This is the back panel for the end of the little finger on an air-driven glove, from the middle joint to the tip.

Datum along the cloth: the rear face of the connector behind that joint, on the chain's centreline; y to the thumb's side. A seat centred at x = 8 is sewn through this panel and through a 14 mm wide tongue that lies on top of it as far as x = 15. There an elastic band, 12 mm wide and 1 mm thick, goes round the finger; both its ends must come up through the panel and be caught in the lap.

The end seat's datum is at x = 36.5. A fingertip pocket is sewn underneath; its rim is 23 mm wide and 32 mm long with a round end. Its mouth's middle is at x = 36.8, y = 5.3, and it is turned 13° away from the thumb. The cloth curves up 15° at the joint in suction, and carries 15 N between the seats. Washable; 20,000 a year.

The chain does not run quite along the finger, so the panel has to join two directions: its rear follows the chain and its round end follows the fingertip, turned by 13°. I give the end exactly the outline of the pocket's rim, 23 mm wide, so that one overlocked seam closes both edges.

The rear edge starts 5 mm behind the datum, which puts all the seat's stitches on two layers. A slot of 12.5 × 3 mm, centred under the seat at x = 8, lets both band ends through. They turn outward inside the lap, so the finger's pull cannot peel them off.

The panel is about 73 mm long. It is 2 mm knit-faced neoprene, soft enough to bend over the joint. About 20 mm of width remains between the seats, so 15 N gives roughly 0.4 N/mm². Outline and slot are cut by one steel-rule die.

The model, in CadQuery:

```python
"""Little tip."""

import math
import cadquery as cq

LINK_L = 16
AXIS_H = 9.5  # of the air passage over the cloth
JAW_T = 1.2
FOLD_PITCH = 1.7
BELLOWS = 10  # folds of the tip bellows
END_GAP = 0.2  # between the last fold and its connector
BEND, SWAY = 15, 2
CLOTH_T = 2
CURL_R = 36  # of the cloth under a bellows that leans back
UNDER = -5
POCKET = (23, 32)  # width, length
TIP = (0.5, 5, -15)  # x, y, skew of the pocket's mouth
BEHIND = [(15, 12), (UNDER, 11), (UNDER, -10.5)]
BAND_X = LINK_L / 2
BAND_W = 12
BAND_GAP = 0.5
SLOT_W = 3

SPAN = BELLOWS * FOLD_PITCH + 2 * END_GAP + JAW_T  # from the middle of one pair of jaws to the next


def pos(x, y, z):
    return cq.Location(cq.Vector(x, y, z))


def rot(axis, angle):
    return cq.Location(cq.Vector(0, 0, 0), cq.Vector(*axis), angle)


def point(place, x=0, y=0, z=0):
    return cq.Vector(*(place * pos(x, y, z)).toTuple()[0])


# The turn from one connector to the next
lift = math.acos(math.cos(math.radians(BEND)) / math.cos(math.radians(SWAY)))
angle = math.degrees(lift)
turn = rot((0, 1, 0), -angle) * rot((0, 0, 1), SWAY)
chord = (point(turn, 1) + cq.Vector(1, 0, 0)).normalized() * SPAN

# The cloth's face under the next connector
ahead = (
    pos(LINK_L - JAW_T / 2, 0, AXIS_H + CLOTH_T)
    * cq.Location(chord)
    * turn
    * pos(-JAW_T / 2, 0, -AXIS_H)
)

seat = point(ahead)
start = seat.x - seat.z / math.tan(lift) - CURL_R * math.tan(lift / 2)
width = lift * (CURL_R + CLOTH_T / 2)
end = start + width


def rolled(share=1):
    """Carries the flat cloth, at that share of the bend's width, to where it lies when bent."""
    return pos(start, 0, CURL_R) * rot((0, 1, 0), -angle * share) * pos(-start - width * share, 0, -CURL_R)


mouth = rolled().inverse * ahead * pos(TIP[0], TIP[1], 0) * rot((0, 0, 1), TIP[2])


def tip(u, v):
    """A point of the flat pattern, from the pocket's mouth."""
    spot = point(mouth, u, v)
    return spot.x, spot.y


half, length = POCKET[0] / 2, POCKET[1]
radius = half - 0.1


def on_line(x, a, b):
    return a[1] + (b[1] - a[1]) * (x - a[0]) / (b[0] - a[0])


def across(x):
    """The y of the flat pattern's two edges at that x."""
    corner = BEHIND[0]
    near = on_line(x, BEHIND[2], tip(0, -half))
    far = on_line(x, corner, BEHIND[1] if x < corner[0] else tip(0, half))
    return near, far


def bent(first, last):
    """The bent cloth between two x of the flat pattern."""
    steps, slices = 3 + round(angle / 5 * (last - first) / width), []
    for k in range(steps + 1):
        x = first + (last - first) * k / steps
        near, far = across(x)
        ring = cq.Wire.makePolygon(
            [cq.Vector(x, near, 0), cq.Vector(x, far, 0), cq.Vector(x, far, -CLOTH_T), cq.Vector(x, near, -CLOTH_T)],
            close=True,
        )
        slices.append(ring.moved(rolled((x - start) / width)))
    return cq.Workplane(obj=cq.Solid.makeLoft(slices))


near, far = across(start)
base = (
    cq.Workplane("XY")
    .polyline([(start, far), BEHIND[1], BEHIND[2], (start, near)])
    .close()
    .extrude(-CLOTH_T)
)

near, far = across(end)
fingertip = (
    cq.Workplane("XY")
    .moveTo(end, near)
    .lineTo(*tip(0, -half))
    .lineTo(*tip(length - radius, -half))
    .tangentArcPoint(tip(length, -half + radius), relative=False)
    .lineTo(*tip(length, half - radius))
    .tangentArcPoint(tip(length - radius, half), relative=False)
    .lineTo(*tip(0, half))
    .lineTo(end, far)
    .close()
    .extrude(-CLOTH_T)
)

band_slot = (
    cq.Workplane("XY")
    .box(BAND_W + BAND_GAP, SLOT_W, 4 * CLOTH_T)
    .edges("|Z")
    .fillet(0.5)
    .translate((BAND_X, 0, 0))
)

result = (
    base.union(bent(start, BEHIND[0][0]))  # from corner to corner of the pattern
    .union(bent(BEHIND[0][0], end))
    .union(cq.Workplane(obj=fingertip.val().moved(rolled())))
    .cut(band_slot)
)
```
